- The hollow axle on which a robot's head turns, 170 degrees each way.
- Datum: the neck's underside, measuring down. The neck has four M5 threads at (±22, ±27).
- Two bearings, 40 x 52 x 7, fill 17 to 24 and 60 to 67. Spacers that bear on the inner rings alone fill 24 to 60 and 67 to 69. A toothed wheel with a 40 bore fills 69 to 91; its screw has a 3.5 dog point at 87. A KM8 nut (M40 x 1.5, 9 high) follows.
- The top lies in a recess of 110, whose floor is at 17. A fixed stop pin stands there on radius 46, at +y, while the head looks toward -y at mid-travel. With its soft sleeve it is 10 across and 10 high.
- Cables pass through it, with a bare video plug of 30.8 by 12.5.
- Loads: 120 N sideways, 344 above the datum; 6 N m of drive torque.
- Dry, indoors. Make 15 a year.

The plug's diagonal is √(30.8² + 12.5²) = 33.2, so the bore is 34. With 40 bearings that leaves a 3 wall. It is enough: at the upper bearing 120 N gives about 44 N m, or 44,000 / 3,003 = 15 MPa.

I turn it from 6061-T6 in one piece and anodise it. The outside is a close slip fit, so both bearings and the wheel go on by hand. A 43 shoulder meets the upper inner ring, and an M40 × 1.5 thread at the foot lets the nut clamp the whole stack against it.

The flange is 102 by 6, narrow enough for the recess, with four holes to the neck and one on radius 46 for a pressed stop pin. A 5.5 × 3.6 slot takes the wheel's dog point as a key, so the screw doesn't press on the thin wall.

The part in CadQuery (millimetres):

```python
"""Pan sleeve. It slides into both bearings by hand. M40 x 1.5 at its foot, for a KM8 lock nut.
z runs up from the floor; the neck's underside, the brief's datum, is at z = 1156."""

import cadquery as cq

CLEAR = {3: 3.4, 4: 4.5, 5: 5.5, 6: 6.6, 8: 9}
BEARINGS = {"698": (8, 19, 6), "6801": (12, 21, 5), "6900": (10, 22, 6), "6901": (12, 24, 6), "6808": (40, 52, 7)}
GRIP = 0.02  # under size in a hole that a dowel is pressed into
PULLEY_HUB = 8
PULLEY_FACE = 11
PULLEY_FLANGE = 1.5
COLLAR_FLOOR, COLLAR_BOTTOM = 1139, 1089
SLEEVE_BORE, SLEEVE_FLANGE, SLEEVE_SHOULDER, SLEEVE_END, SLEEVE_THREAD = 34, 102, 43, 1053, 1063.5  # a DE-15 plug without its hood passes the bore
NECK_Z, SLEEVE_FLANGE_T, PAN_STOP_R = 1156, 6, 46
SLEEVE_D = BEARINGS["6808"][0] - 0.01  # the top of a g6
DOG_SLOT = (5.5, 3.6)
PAN_SPACER = 2
PAN_PULLEY_Z = COLLAR_BOTTOM - PAN_SPACER - PULLEY_HUB - PULLEY_FACE - 2 * PULLEY_FLANGE
NECK_FOOT_SCREWS = [(x, y) for x in (-22, 22) for y in (-27, 27)]


def sleeve_profile():
    r, bore, under = SLEEVE_D / 2, SLEEVE_BORE / 2, NECK_Z - SLEEVE_FLANGE_T
    return [(bore + 1, SLEEVE_END), (r - 1.2, SLEEVE_END), (r, SLEEVE_END + 1.2), (r, SLEEVE_THREAD), (r - 1.2, SLEEVE_THREAD), (r - 1.2, SLEEVE_THREAD + 3),
            (r, SLEEVE_THREAD + 3), (r, COLLAR_FLOOR), (SLEEVE_SHOULDER / 2, COLLAR_FLOOR), (SLEEVE_SHOULDER / 2, under), (SLEEVE_FLANGE / 2, under),
            (SLEEVE_FLANGE / 2, NECK_Z), (bore + 1, NECK_Z), (bore, NECK_Z - 1), (bore, SLEEVE_END + 1)]


way = (
    cq.Workplane(cq.Plane(origin=(0, 0, PAN_PULLEY_Z + PULLEY_HUB / 2), xDir=(0, 0, 1), normal=(1, 0, 0)))
    .slot2D(*DOG_SLOT)  # the pulley's screw lies in it as a key, and doesn't press on the thin wall
    .extrude(SLEEVE_BORE)
)

result = (
    cq.Workplane("XZ")
    .polyline(sleeve_profile())
    .close()
    .revolve(360, (0, 0, 0), (0, 1, 0))
    .faces(">Z")
    .workplane(origin=(0, 0, NECK_Z))
    .pushPoints(NECK_FOOT_SCREWS)
    .hole(CLEAR[5], SLEEVE_FLANGE_T)
    .faces(">Z")
    .workplane(origin=(0, 0, NECK_Z))
    .pushPoints([(0, -PAN_STOP_R)])
    .hole(5 - GRIP, SLEEVE_FLANGE_T)
    .cut(way)
)
```
